- Carries a rotating tool disc on a linear guide and moves it 300 mm to a spindle.
- Datum: the disc's axis at the level of the guide blocks' tops; x along the travel.
- Guide: two size 25 blocks below, at x = -40 and 80, y = -370, each with M6 threads on a 35 mm square, 8 deep.
- Bearing hub below: 60 mm spigot, four M6 screws from below on an 80 circle.
- Indexing motor on top: M6 screws on a 72 mm square.
- Locking cylinder below: 20 mm nose at x = 50, y = -120, M5 on a 46 mm square.
- Push block on top: two M8 screws from below at x = 257, y = -370 ±18.
- With the slide in, a fixed plate's edge lies at x = -82 for all y above -312.
- With the slide in, the air cylinder that moves it lies 23 mm above the datum, for x below 31 and y below -332.
- Hanging mass: 45 kg on the disc's axis when full, about 11 kg without tools.
- The disc's forks have 0.3 mm of play above and below in the tool holders' grooves.
- 20 a year.

The disc hangs 370 mm to one side of its guide, so this is a cantilever plate that also has to locate everything accurately. I mill it from 25 mm 6061 plate, on both faces, down to 20. The hub's 60 mm seat is bored, and the threads are cut in a jig.

The plate is widest along the guide, 359 mm, to reach both blocks and the push block. It then tapers to 128 at the far end. The left edge stays at x = -58 beside the disc's axis, 24 mm clear of the fixed plate. Block screws sit in counterbores 11 deep, so M6 x 16 screws reach 7 mm into the blocks.

45 kg gives about 120 N m where the taper begins, 188 wide: 10 MPa. Stiffness is the weak side. A full disc of heavy tools sags by about 0.8 mm, an empty one by 0.2. The forks have only 0.3 mm of play each way. One fixed hand-over height, even if set with half the tools' weight in the disc, is off by up to 0.3 mm. That uses all of the play, and the disc's tilt needs some too, so a fixed height won't do. The spindle's hand-over height has to be measured with the disc empty and with it full, and the control must set it between the two by the weight of the tools in the disc.

The model, in build123d:

```python
"""Magazine slide."""

import math
from build123d import *

MAGAZINE_STROKE = 300
SPINDLE_X = -320
SPINDLE_Y = -100
CLEAR = {3: 3.4, 4: 4.5, 5: 5.5, 6: 6.6, 8: 9, 10: 11, 12: 13.5, 16: 17.5}  # ISO 273 medium
SINK = {5: 10, 6: 11, 8: 15, 10: 18}  # counterbores for ISO 4762 heads
BLOCK = {  # guide blocks by size: height over the rail's seat, gap, width, length, steel length, hole square, thread depth
    25: (40, 5.5, 48, 84, 58, 35, 8),
    30: (45, 6, 60, 97.4, 70, 40, 10),
    35: (55, 7.5, 70, 112.4, 80, 50, 12),
}
POCKET_R = 190
DISC_X = SPINDLE_X + POCKET_R + MAGAZINE_STROKE
CARRIER_Y = -470
MAG_BLOCK_X = (-40, 80)
SLIDE_T = 20
PUSH_LUG, PUSH_LUG_X = (25, 60, 70), 415
HUB_SCREWS = [(40, 0), (0, 40), (-40, 0), (0, -40)]
LOCK_R = 130
LOCK_TURN = -67.5
LOCK_SCREWS = 46
INDEX_SCREWS = 72
ORIGIN, FLIP = [(0, 0)], Rot(180, 0, 0)
HANGING = (Align.CENTER, Align.CENTER, Align.MAX)
UP = (0, 0, 1)


def over(points, z=0):
    return [Pos(x, y, z) for x, y in points]


def under(points, z=0):
    return [Pos(x, y, z) * FLIP for x, y in points]


def square(a, b=None, about=ORIGIN):
    """The corners of a rectangle round each of some points."""
    return [(x + i * a / 2, y + j * (b or a) / 2) for x, y in about for i in (-1, 1) for j in (-1, 1)]


def holes(spots, d, depth=None):
    with Locations(*spots):
        Hole(d / 2, depth)


def sunk_holes(spots, screw, sink, depth=None):
    with Locations(*spots):
        CounterBoreHole(CLEAR[screw] / 2, SINK[screw] / 2, sink, depth)


def lead_in(spots, d, size=0.5):
    """Chamfers the mouth of a bore."""
    with Locations(*spots):
        Cone(d / 2 - size, d / 2 + size, 2 * size, align=HANGING, mode=Mode.SUBTRACT)


def outline(*points, r=0):
    """Corners are rounded to r, or to the radius that follows their x and y."""
    with BuildSketch() as sketch:
        Polygon(*[point[:2] for point in points], align=None)
        for x, y, *own in points:
            if own or r:
                fillet(sketch.vertices().sort_by_distance((x, y, 0))[0], own[0] if own else r)
    return sketch.sketch


def plate(sketch, t):
    extrude(sketch, t, dir=UP)


def polar(r, radians):
    return r * math.cos(radians), r * math.sin(radians)


def block_holes(size, about=ORIGIN):
    return square(BLOCK[size][5], about=about)


MAG_RAIL_V = CARRIER_Y - SPINDLE_Y
MAG_BLOCKS = [(u, MAG_RAIL_V) for u in MAG_BLOCK_X]
LOCK_AT = polar(LOCK_R, math.radians(LOCK_TURN))
PUSH_SCREWS = [(PUSH_LUG_X + PUSH_LUG[0] / 2 - DISC_X, MAG_RAIL_V + v) for v in (-18, 18)]

front, right = MAG_RAIL_V - 35, PUSH_LUG_X + PUSH_LUG[0] + 4 - DISC_X
with BuildPart() as slide:
    plate(outline((-85, front), (right, front), (right, front + 70), (130, front + 130), (70, 60), (-58, 60), (-58, front + 120), (-85, front + 70), r=14), SLIDE_T)
    holes(over(ORIGIN), 60)
    lead_in(under(ORIGIN), 60)
    holes(over(HUB_SCREWS + square(INDEX_SCREWS)), 6)
    sunk_holes(over(block_holes(25, MAG_BLOCKS), SLIDE_T), 6, SLIDE_T - 9)
    holes(over([LOCK_AT]), 20)
    lead_in(under([LOCK_AT]), 20)
    holes(under(square(LOCK_SCREWS, about=[LOCK_AT])), 5, 14)
    holes(over(PUSH_SCREWS), CLEAR[8])

result = slide.part
```
